Slurry must not reach the vertical guides between a saw's carriage and its sliding ram. The front and the bottom are already covered; design the wall for the open sides, one part for left and right.

The carriage plate is 560 mm wide and 820 high. Take its front face and side edge as datum. Runner blocks move up and down inside, and come within 5 mm of the side edge's plane. The bar under the rail ends 30 mm in from the edge. A moving apron passes 86 mm ahead of the face, and nothing fixed may touch it. Together with the slide plate above it, it hides the lower 430 mm of the carriage plate at every height of the ram. M5 threads can be put in the plate's face.

The wall carries no load beyond spray and the odd knock. It comes off for service. 240 a year.

The space is narrow, so the wall is a thin flat sheet, 2 mm thick and laser-cut. Stainless 304 stands bare in constant spray, where a scratched coating would rust.

The wall lies flush with the plate's side edge. Its inner face is then 2 mm in, which leaves 3 mm to the runner blocks. It stands 82 mm out from the plate and stops 4 mm short of the apron. That gap is small enough to turn spray and never rubs.

A folded foot on the plate's face would save a piece, but such a shield couldn't come off for service while the ram is in place. Of four foot screws at 220 mm pitch, the two lower ones would sit 80 and 300 mm above the plate's lower edge, always behind the apron or the slide plate, and the wall itself would close the side. So the shield is screwed from outside to a 20 mm square bar, which stays on the plate. Four 5.5 mm holes at 260 mm pitch, 10 mm ahead of the plate's face, take M5 x 10 button-head screws, whose heads stand just under 3 mm out from the wall.

The bar is asked of the carriage plate's designer, one for each side: stainless 304, 818 mm long and 2 mm in from the edge, which leaves 8 mm to the rail's bar. Four M5 x 30 screws hold it through 5.5 mm holes, in threads in the plate's face at 220 mm pitch, 16 mm in from the edge. Four M5 threads, 10 mm deep in the middle of its outer face, take the shield's screws. At 260 mm pitch they lie at least 20 mm along from the bar's own screws.

At 818 mm the shield is 1 mm short of the plate at each end. It is symmetrical about its middle, so one part fits both sides.

CAD program (FreeCAD, mm):

```python
"""Side shield. The origin lies on the plate's face and side edge, at mid-height; y runs along the height and z ahead from the face."""

import FreeCAD as App
import Part
from FreeCAD import Vector


def grid(xs, ys):
    return [(x, y) for x in xs for y in ys]


def row(count, pitch):
    return [(k - (count - 1) / 2) * pitch for k in range(count)]


CLEAR = {3: 3.2, 4: 4.5, 5: 5.5, 6: 6.6, 8: 9, 10: 11, 12: 13.5, 16: 17.5}
PLATE = 25
FLAT = 20
FACING = 2
SHOULDER_H = 3
BEDDING = 3
SEAT_T = FLAT + BEDDING
GUIDE_H = 42
BRIDGE_Y = 1600
BEAM = (300, 300, 12)
BEAM_R = BEAM[0] / 2
CARRIAGE_Z = (1650, 2470)
CARRIAGE_BACK = BRIDGE_Y - BEAM_R - SEAT_T - GUIDE_H + FACING
CARRIAGE_FACE = CARRIAGE_BACK - PLATE
RISER = 50
RISER_H = RISER - SHOULDER_H
SHIELD_BAR = 20  # the square bar on the plate that the shield is screwed to from outside
SHIELD_T, SHIELD_SPOTS, SHIELD_GAP = 2, grid(row(4, 260), [SHIELD_BAR / 2]), 4  # the bar's own screws have a pitch of 220
APRON_T = 3
SLIDE_BACK = CARRIAGE_FACE - RISER_H - GUIDE_H

CARRIAGE_MID = sum(CARRIAGE_Z) / 2
SHIELD_D = CARRIAGE_FACE - SLIDE_BACK - APRON_T - SHIELD_GAP

half_height = CARRIAGE_MID - CARRIAGE_Z[0] - 1
shield = Part.makeBox(SHIELD_T, 2 * half_height, SHIELD_D, Vector(-SHIELD_T, -half_height, 0))
holes = [
    Part.makeCylinder(CLEAR[5] / 2, SHIELD_T, Vector(-SHIELD_T, y, z), Vector(1, 0, 0))
    for y, z in SHIELD_SPOTS
]

result = shield.cut(holes)
Part.show(result)
```
